- Carries an undriven wheel of a transporter on a fixed axle.
- Datum: the carrier's side face, z = 0, with z outward along the axle.
- Two taper roller bearings, 60 x 95 x 23, with outer faces at z = 63 and 196. Behind the inner one sits a shaft seal, 95 outside and 10 wide, from z = 48.
- Wheel: seats at z = 133 on a 160 mm spigot through a 20 mm web, with eight M16 bolts on a 205 circle. The rim is 250 inside.
- End cap: plugs into the outer bearing's bore, with four M5 screws on a 113 circle.
- Screw heads on the axle's flange reach z = 36.
- Load: 37 kN radial in the plane z = 133; in a sideways skid, 22 kN at the tread, 200 mm from the axis.
- Dusty floor, up to 48 rpm.
- 32 a year.

The wheel's plane at 133 lies 3.5 from the middle between the bearings, so they share the 37 kN almost equally. The hub therefore needs little more than two good seats and a flange.

For 32 a year I turn it from C45 hollow bar; a forging would save chips but needs dies. It runs from z = 46, clear of the screw heads, to 215. Both bearing seats are ground 0.08 under 95 for a press fit and end at shoulders on the 82 mm waist. The inner seat runs on to the end face, so the shaft seal uses the same bore. Around the seats the wall is 17.5.

The flange is 240 across, to enter the 250 rim, and 25 thick, which gives the M16 threads about one and a half diameters. The spigot is turned to 159.9 and is 22 long, enough to pass the wheel's web.

The part in CadQuery (millimetres):

```python
"""Idle hub."""

import cadquery as cq

BLIND_M5 = 10
TWIN = 500
CARRIER_X = 92
SIDE_T = 25
MOUNT_X = CARRIER_X + SIDE_T
WHEEL_SPIGOT = 160
WHEEL_CIRCLE = 205
WHEEL_BOLTS = 8
WHEEL_FACE = TWIN / 2 - MOUNT_X  # from the carrier's side to the wheel's seat
HUB_D, HUB_FLANGE, HUB_FLANGE_T, HUB_FROM, HUB_TO, HUB_WAIST, SPIGOT_LENGTH = 130, 240, 25, 46, 215, 82, 22
BEARING_D = 95
BEARING_W = 23
BEARING_ZS = (63, 196)
CUP_SEAT = BEARING_D - 0.08
HUB_CAP_CIRCLE = 113


def turned(profile):
    """Revolves a profile of (diameter, z) about Z."""
    return cq.Workplane("XZ").polyline([(d / 2, z) for d, z in profile]).close().revolve(360, (0, 0), (0, 1))


HUB_BACK = WHEEL_FACE - HUB_FLANGE_T
HUB_NOSE = [(HUB_D - 2, HUB_TO), (HUB_D, HUB_TO - 1), (HUB_D, WHEEL_FACE + SPIGOT_LENGTH), (WHEEL_SPIGOT - 2, WHEEL_FACE + SPIGOT_LENGTH), (WHEEL_SPIGOT - 0.1, WHEEL_FACE + SPIGOT_LENGTH - 1),
            (WHEEL_SPIGOT - 0.1, WHEEL_FACE), (HUB_FLANGE - 2, WHEEL_FACE), (HUB_FLANGE, WHEEL_FACE - 1), (HUB_FLANGE, HUB_BACK)]
HUB_TAIL = [(HUB_D - 2, HUB_FROM), (HUB_D, HUB_FROM + 1), (HUB_D, HUB_BACK - 8), (HUB_D + 16, HUB_BACK)]
HUB_INNER_SEAT = [(BEARING_D + 2, HUB_FROM), (CUP_SEAT, HUB_FROM + 1), (CUP_SEAT, BEARING_ZS[0] + BEARING_W), (HUB_WAIST, BEARING_ZS[0] + BEARING_W)]
HUB_OUTER_SEAT = [(BEARING_D + 2, HUB_TO), (CUP_SEAT, HUB_TO - 3), (CUP_SEAT, BEARING_ZS[1] - BEARING_W), (HUB_WAIST, BEARING_ZS[1] - BEARING_W)]

hub = (
    turned([*HUB_NOSE, *HUB_TAIL[::-1], *HUB_INNER_SEAT, *HUB_OUTER_SEAT[::-1]])
    .copyWorkplane(cq.Workplane("XY", origin=(0, 0, WHEEL_FACE)))
    .polarArray(WHEEL_CIRCLE / 2, 0, 360, WHEEL_BOLTS)
    .hole(16, HUB_FLANGE_T)
    # A blind thread with its deeper core hole, from the face at top.
    .copyWorkplane(cq.Workplane("XY", origin=(0, 0, HUB_TO)))
    .polarArray(HUB_CAP_CIRCLE / 2, 45, 360, 4)
    .cboreHole(4.2, 5, BLIND_M5, BLIND_M5 + 5 / 2)
)

result = hub
```
